A camera head's tilt motor swings aside on a pivot so that crews can free the gears. You are designing the pivot. Heights are from the face of the plate it stands on.

The plate has a 12 mm square pocket, 2.5 deep, with 3 mm corner radii. An M6 countersunk screw comes through from behind and ends 8 above the face. The motor's mount has a split 12 mm bore, 14 long, from 25.5 to 39.5 up, chamfered to 13 mm at both mouths and clamped by a lever. An M3 set screw in the mount, at 36 up and 4 mm to one side of the axis, reaches to 2.5 mm from the mount's centre plane, which lies parallel to two of the pocket's sides when the gears mesh. It should stop the swing where the gears mesh, and keep the mount on when the lever is slack.

A gear's rim passes 13 mm from the axis, between 5 and 13 up. Tooth force is 43 N at 9 up, 96 N for 0.1 s, and twists the pivot by up to about 2 N·m. 150 a year.

The twist matters most: a round post on one screw could turn and spoil the mesh. So the foot is square, 11.96 mm to fit the pocket, and only 2.3 high. The 16 mm shoulder above it then seats on the plate's face before the foot touches bottom, and the M6 screw draws it tight. The thread is 12 deep, and the screw uses about 10 of it.

The 16 mm body clears the gear's rim by 5 mm. It stays 16 mm up to 25.5, where it steps to the 11.96 mm pin and the mount rests on the step. A 14 mm body would give no flat seat there: the step's chamfer would leave it flat only out to 13 mm, and the mount's face starts at 13 mm. At 16 mm the step is flat out to 15 mm, which gives a seat 1 mm wide. Bending at the pin's root is 96 × 16.5 = 1.6 N·m, about 9 MPa. I turn it from 7075, which resists wear from the clamp better than softer alloys, and mill the foot.

Across the pin runs a notch 3.4 wide with a flat floor 2.5 from the axis. The set screw meets that floor off centre, so swinging one way drives it against the flat and stops the mount. The notch's sides keep the mount from sliding off.

The part in FreeCAD (millimetres):

```python
"""Tilt post."""

import math
import FreeCAD as App
import Part
from FreeCAD import Vector

TAP_DRILL = {2: 1.6, 2.5: 2.05, 3: 2.5, 4: 3.3, 5: 4.2, 6: 5, 8: 6.8}
POINT = 140  # drill point
EDGE = 0.5
PLAY = 0.04
REACH = 168  # the X places count from a point far off; only their differences matter here
CLAMP_TOP = 16.5
PLATE_T = 8
WHEEL_FACE = 8
MOUNT_OVER_WHEEL = 19.5
MOUNT_T = 7
BLOCK_W = 17
BLOCK_H = 14
MESH_DOWN = 3.5
MESH_SCREW = 6
POST_NOTCH = 3.4
POST_D, POST_PIN = 16, 12
POST_FOOT = 2.3
TILT_POST_HOLE = (12, 14)
HUB_FLANGE_T = 5
SQUARE = 12
SQUARE_R = 3
TILT_PLATE_X = REACH + CLAMP_TOP
TILT_FACE_X = TILT_PLATE_X + PLATE_T
TILT_WHEEL_X = TILT_FACE_X + HUB_FLANGE_T  # the wheel's back
TILT_MOUNT_X = TILT_WHEEL_X + WHEEL_FACE + MOUNT_OVER_WHEEL


def point_length(d):
    return d / 2 / math.tan(math.radians(POINT / 2))


def drill(d, depth, point=False):
    """A hole's volume, upwards from the end of the foot."""
    hole = Part.makeCylinder(d / 2, depth, Vector(0, 0, -POST_FOOT))
    if point:
        tip = Part.makeCone(d / 2, 0, point_length(d), Vector(0, 0, depth - POST_FOOT))
        hole = hole.fuse(tip)
    return hole


def half_section(shoulder, top):
    """The half section of the shoulder and the pin; z = 0 is the seat."""
    r, pin_r = POST_D / 2, (POST_PIN - PLAY) / 2
    points = [
        (0, 0),
        (r, 0),
        (r, shoulder - EDGE),
        (r - EDGE, shoulder),
        (pin_r, shoulder),
        (pin_r, top - EDGE),
        (pin_r - EDGE, top),
        (0, top),
        (0, 0),
    ]
    return Part.Face(Part.makePolygon([Vector(x, 0, z) for x, z in points]))


def square_foot(play=0):
    size = SQUARE - play
    foot = Part.makeBox(size, size, POST_FOOT, Vector(-size / 2, -size / 2, -POST_FOOT))
    foot = foot.makeFillet(SQUARE_R, [e for e in foot.Edges if e.BoundBox.ZLength > POST_FOOT / 2])
    lowest = [e for e in foot.Edges if abs(e.CenterOfMass.z + POST_FOOT) < 1e-4]
    return foot.makeChamfer(EDGE, lowest)


TILT_POST_SHOULDER = TILT_MOUNT_X - MOUNT_T - TILT_FACE_X  # full width up to the mount's seat
NOTCH_FLOOR, NOTCH_RUN_OUT = MESH_SCREW - BLOCK_W / 2, POST_PIN / 2 + 2


def post_notch(top):
    """The notch runs right across the pin."""
    corner = Vector(-NOTCH_RUN_OUT, NOTCH_FLOOR - POST_PIN, top - MESH_DOWN - POST_NOTCH / 2)
    return Part.makeBox(2 * NOTCH_RUN_OUT, POST_PIN, POST_NOTCH, corner)


def post(shoulder, thread, pilot):
    top = shoulder + BLOCK_H
    pin = half_section(shoulder, top).revolve(Vector(0, 0, 0), Vector(0, 0, 1), 360)
    pin = pin.fuse(square_foot(PLAY)).removeSplitter()
    pin = pin.cut(drill(6, thread))
    pin = pin.cut(drill(TAP_DRILL[6], pilot, point=True))
    return pin.cut(post_notch(top)).removeSplitter()


result = post(TILT_POST_SHOULDER, *TILT_POST_HOLE)
Part.show(result)
```
